This door closes the electrical cabinet of a gas-fired kebab robot, and keeps fat and steam out. Positions are from its lower corner on the lock side.

- It covers 280 by 956 mm and may stand 30 mm proud of the cabinet.
- Two locks and a selector switch, each for a 22.3 mm hole: 47 mm in, at heights 260, 846 and 336.
- A 92 mm fan, screws 82.5 mm square, at 165 across and 294 up.
- A filter grille over it at 165 and 284, on four M4 screws, 116 by 150 mm apart.
- Two hinges on the far edge, M4 screws at heights 31, 61, 844 and 874, 13 mm outward from the cabinet's face. Their leaves reach 20.5 mm outward from it.
- A 6 mm foam seal inside the two long edges and the top one; the bottom edge has none.
- An M5 earth screw on the lock-side edge, at height 944 and 11 mm outward from the cabinet's face.

Yearly need: 300.

A tall thin door must stay flat against its seal, so I fold it as a shallow tray: 1.2 mm stainless, laser cut, with a 21 mm flange on all four sides. The flanges stiffen the sheet and give the foam seal a side to stick to.

Their depth comes from the hinges. The leaves are screwed to the rear flange and reach 20.5 mm out. The door stands 1 mm off the cabinet, so with 21 mm flanges it reaches 22 mm, which just covers them and stays well within the 30 mm allowed.

Grille and hinge screws need threads that the sheet can't give, so those holes are 5.4 mm, for pressed-in M4 nuts. The fan's screws pass through 4.5 mm holes into the fan itself, around an 86 mm air opening. The earth screw has a 5.5 mm hole in the front flange. The door weighs about 3 kg, light for two hinges.

CAD program (FreeCAD, mm):

```python
"""Door, drawn where it sits in the machine: x points into the cabinet, y from the lock side to the hinges, z up.
The lower corner on the lock side is at y = 113, z = 16; the outer face is at x = -446, the cabinet's face at x = -424."""

import FreeCAD as App
import Part
from FreeCAD import Vector

SHELL_T = 1.2
CLEAR = {3: 3.4, 4: 4.5, 5: 5.5, 6: 6.6, 8: 9.0, 10: 11.0}  # ISO 273 medium
CLINCH = {3: 4.2, 4: 5.4, 5: 6.4}  # holes for self-clinching nuts


def grid(us, vs):
    return [(u, v) for u in us for v in vs]


def around(centre, across, along=None):
    """The four corners of a rectangle of holes."""
    along = along or across
    return grid((centre[0] - across / 2, centre[0] + across / 2), (centre[1] - along / 2, centre[1] + along / 2))


BEAM_BACK = 393
COL_FOOT = 16
CAB_LEFT = -424
CAB_FRONT = 113
CAB_BACK = BEAM_BACK
CAB_TOP = 972
DOOR_DEPTH = 21
DOOR_OUT = CAB_LEFT - 1 - DOOR_DEPTH
HINGE_AT, HINGE_Z = (CAB_LEFT - 0.5, CAB_BACK + 5), (62, 875)
LOCKS = grid((160,), (276, 862))
SELECTOR_AT = (160, 352)
GRILLE_AT = (278, 300)
GRILLE_HOLES = (116, 150)
VENT_D = 86
CAB_FAN_AT = (GRILLE_AT[0], GRILLE_AT[1] + 10)
DOOR_EARTH = (-435, 960)
RIGHT = Vector(1, 0, 0)
BACK = Vector(0, 1, 0)


def holes(axis, span, d, spots):
    """Cylinders along an axis, between two coordinates; the spots use the other two coordinates in their usual order."""
    height = span[1] - span[0]
    if axis == "x":
        return [Part.makeCylinder(d / 2, height, Vector(span[0], u, v), RIGHT) for u, v in spots]
    return [Part.makeCylinder(d / 2, height, Vector(u, span[0], v), BACK) for u, v in spots]


def pan(x, ys, zs, t, length):
    """Sheet across x with a square flange on each edge, bent towards +x with an inner radius of t."""
    setback = 2 * t
    gap, lap = 0.3, t + 0.15
    y0, y1 = ys[0] + setback, ys[1] - setback
    z0, z1 = zs[0] + setback, zs[1] - setback
    base = [Vector(x, y0, z0), Vector(x, y1, z0), Vector(x, y1, z1), Vector(x, y0, z1)]
    sheet = Part.makeBox(t, y1 - y0, z1 - z0, base[0])
    solids = []
    for start, end in zip(base, base[1:] + base[:1]):
        along = (end - start).normalize()
        out = along.cross(RIGHT)
        a, b = start + along * gap, end - along * gap
        profile = Part.Face(Part.makePolygon([a, b, b + RIGHT * t, a + RIGHT * t, a]))
        solids.append(profile.revolve(a + RIGHT * setback, along * -1, 90))

        a = a + (RIGHT + out) * setback - along * lap
        b = b + (RIGHT + out) * setback + along * lap
        flat = RIGHT * (length - setback)
        leg = Part.Face(Part.makePolygon([a, b, b + flat, a + flat, a]))
        solids.append(leg.extrude(out * -t))
    return sheet.multiFuse(solids).removeSplitter()


def hinge_screws(side):
    return grid((HINGE_AT[0] + side * 12.5,), [z + step for z in HINGE_Z for step in (-15, 15)])


span = (DOOR_OUT, DOOR_OUT + SHELL_T)
door = pan(DOOR_OUT, (CAB_FRONT, CAB_BACK), (COL_FOOT, CAB_TOP), SHELL_T, DOOR_DEPTH)
cutters = holes("x", span, 22.3, LOCKS + [SELECTOR_AT])
cutters += holes("x", span, VENT_D, [CAB_FAN_AT])
cutters += holes("x", span, CLEAR[4], around(CAB_FAN_AT, 82.5))
cutters += holes("x", span, CLINCH[4], around(GRILLE_AT, *GRILLE_HOLES))
cutters += holes("y", (CAB_FRONT, CAB_FRONT + SHELL_T), CLEAR[5], [DOOR_EARTH])
cutters += holes("y", (CAB_BACK - SHELL_T, CAB_BACK), CLINCH[4], hinge_screws(-1))

result = door.cut(Part.makeCompound(cutters))
Part.show(result)
```
